A frog-shaped walking robot needs a face that also holds its distance sensor, 3,000 a year. Heights count from the top of the deck on which it stands and widths from its middle: the sensor board lies against the back, its two 16 mm cans pass forward at ±12.8 mm, 37.3 mm up, its four M1.6 screws sit at ±21 mm, 8.75 mm above and below the cans' centres, and a crystal of 10.2 x 3.7 mm sticks forward at 30.2 mm. The 3 mm deck offers two slots of 10.25 x 3.4 mm at ±15 mm and an M3 x 10 screw coming up between them, tightened to 0.1 N m; the load is light, apart from knocks when the robot falls over.

The sensor already gives two eyes and a nose, so the face is drawn round it: brows of 14 mm radius about the cans, and wide cheeks below, 67.2 mm across. It is laser-cut 3 mm acrylic, 51.3 mm high above the deck.

The cans pass 16.5 mm holes and the crystal a 12 x 4.8 mm slot. This leaves about 1 mm between slot and eye holes, and 1.1 mm outside the upper sensor screws. These are the weak places. In walking they carry only a light board, but when the robot falls forward the cans, 9 mm proud of the face, strike first and pass the knock through the board and its screws, so the face may crack here. The acrylic must therefore give way to 3 mm PETG, which is also cut by laser but bends under a knock where acrylic breaks; the outline stays.

Two 10 mm tabs drop into the deck. Between them a cross-shaped slot holds an M3 nut behind 3 mm of acrylic, with a channel 7.8 mm deep for the screw's tip. The mouth is a curved cut-out, kept 2.4 mm above the end of that channel.

The part in CadQuery (millimetres):

```python
"""Face plate."""

import math

import cadquery as cq

T, SHEET_TOL = 3, 0.3                   # extruded acrylic sheet, 2.7 to 3.3 by ISO 7823-2
LEAD_IN = 0.4                           # chamfer on tabs
M3_HOLE = 3.2
M16_HOLE = 1.8
JOINT_SCREW, POCKET_W, POCKET_H = 10, 5.7, 2.7         # T-slot for an M3 screw and an ISO 4032 nut, drawn to 0.1 N m
CHANNEL_DEPTH = JOINT_SCREW - (T - SHEET_TOL) + 0.5    # the screw's tip stays clear with the thinnest sheet
FACE_NECK = 3
EYE_X, EYE_Z, EYE_HOLE, BROW_R = 12.8, 37.3, 16.5, 14
CHEEK, CHEEK_R, CHEEK_BLEND = (11.2, 19), 22.4, 3
NOSE_Z, NOSE_SLOT = 30.2, (12, 4.8)
MOUTH_X, LIP_UPPER, LIP_LOWER, LIP_R = 18, (19.6, 13.7), (18.2, 8.8), 11     # each lip: height at the corner, at the middle
FACE_TABS = (15, 10)
SENSOR_HOLES = (42, 17.5)


def t_slot(neck):
    """Screw channel and nut pocket, from a shoulder on y = 0 into +y."""
    return (
        cq.Workplane("XY")
        .rect(M3_HOLE, 2 * CHANNEL_DEPTH)
        .extrude(T, both=True)
        .moveTo(0, neck + POCKET_H / 2)
        .rect(POCKET_W, POCKET_H)
        .extrude(T, both=True)
    )


def tabs(offset, width):
    """Two tabs under a shoulder on y = 0, with lead-ins."""
    return (
        cq.Workplane("XY")
        .pushPoints([(-offset, -T / 2), (offset, -T / 2)])
        .rect(width, T)
        .extrude(T / 2, both=True)
        .edges("|Z").edges("<Y")
        .chamfer(LEAD_IN)
    )


mouth = (
    cq.Workplane("XY")
    .polyline([(-MOUTH_X, LIP_LOWER[0]), (0, LIP_LOWER[1]), (MOUTH_X, LIP_LOWER[0]),
               (MOUTH_X, LIP_UPPER[0]), (0, LIP_UPPER[1]), (-MOUTH_X, LIP_UPPER[0])])
    .close()
    .extrude(T, both=True)
    .edges("|Z").edges(">>X[1]").fillet(LIP_R)
    .edges("|Z").edges("<X or >X").fillet(0.6)
)
nose = cq.Workplane("XY").center(0, NOSE_Z).slot2D(*NOSE_SLOT).extrude(T, both=True)

# Corners of the outline: cheek on the shoulder, cheek to brow, brow to brow
foot_x = CHEEK[0] + math.sqrt(CHEEK_R**2 - CHEEK[1]**2)
dx, dy = EYE_X - CHEEK[0], EYE_Z - CHEEK[1]
d = math.hypot(dx, dy)
angle = math.atan2(dy, dx) - math.acos((CHEEK_R**2 + d**2 - BROW_R**2) / (2 * d * CHEEK_R))
temple_x = CHEEK[0] + CHEEK_R * math.cos(angle)
temple_y = CHEEK[1] + CHEEK_R * math.sin(angle)
brow_y = EYE_Z + math.sqrt(BROW_R**2 - EYE_X**2)

plate = (
    cq.Workplane("XY")
    .moveTo(foot_x, 0)
    .threePointArc((CHEEK[0] + CHEEK_R, CHEEK[1]), (temple_x, temple_y))
    .threePointArc((EYE_X, EYE_Z + BROW_R), (0, brow_y))
    .threePointArc((-EYE_X, EYE_Z + BROW_R), (-temple_x, temple_y))
    .threePointArc((-CHEEK[0] - CHEEK_R, CHEEK[1]), (-foot_x, 0))
    .close()
    .extrude(T / 2, both=True)
    .edges("|Z").edges(">Y").fillet(1)
    .edges("|Z").edges("<X or >X").fillet(CHEEK_BLEND)
)

result = (
    plate
    .union(tabs(*FACE_TABS))
    .cut(t_slot(FACE_NECK))
    .cut(mouth)
    .cut(nose)
    .copyWorkplane(cq.Workplane("XY", origin=(0, EYE_Z, T / 2)))
    .pushPoints([(-EYE_X, 0), (EYE_X, 0)])
    .hole(EYE_HOLE)
    .copyWorkplane(cq.Workplane("XY", origin=(0, EYE_Z, T / 2)))
    .rarray(*SENSOR_HOLES, 2, 2)
    .hole(M16_HOLE)
)
```
